Two stop valves in each coolant unit isolate a pump for exchange. This is their closing piece, 4,000 a year.

It turns 90 degrees between two PTFE seats shaped to a 24 mm spherical radius. Each seat has a 31 mm bore, and its front edge is 14 mm from the centre. It enters the body through a 52.4 mm bore. Open, it passes 180 l/min of water or 25% glycol with little loss; shut, it holds 6 bar from either side.

A 12 mm stem at right angles to the flow turns it. The stem ends in a tongue 5.92 mm thick and 12 mm wide, 20 mm from the centre. The stem cannot move sideways, but the shut piece must still be able to settle on its downstream seat.

The seats fix a 48 mm sphere; what remains is how to bore it and how to drive it. I turn it from 316 hollow bar, mill the slot and polish it, since PTFE seals only on a smooth face.

The bore is 30 mm, just inside the seats' 31, and 180 l/min runs through it at 4.2 m/s. Flats 36 mm apart cut the ends off and leave a rim of 15.9 mm radius, so in the open position the seats still bear on a band 3.6 mm wide.

The drive slot is 6 mm wide and runs across the bore. When the valve is shut, the slot lies along the pipe, and pressure can slide the ball along the tongue onto its seat. The slot's floor is 19.5 mm from the centre. The seat touches out to √(24² − 14²) = 19.49 mm, so the slot only just misses the sealing band, and its depth must be held closely. Between slot and bore 4.5 mm of metal remains.

The model, in FreeCAD:

```python
"""Ball."""

import FreeCAD as App
import Part
from FreeCAD import Vector

BALL_R, BALL_BORE, SLOT, SLOT_X = 24, 30, 6, 19.5
BODY_D = 62
BALL_END = 18


def ball(low, bore_from):
    """A slotted ball between two flats, bored from the upper one."""
    flats = Part.makeBox(
        BODY_D, BODY_D, BALL_END - low, Vector(-BODY_D / 2, -BODY_D / 2, low)
    )
    bore = Part.makeCylinder(BALL_BORE / 2, 2 * BALL_R, Vector(0, 0, bore_from))
    slot = Part.makeBox(
        BALL_R, 2 * BALL_R, SLOT, Vector(SLOT_X, -BALL_R, -SLOT / 2)
    )
    return Part.makeSphere(BALL_R).common(flats).cut(bore).cut(slot)


result = ball(-BALL_END, -BALL_END)
Part.show(result)
```
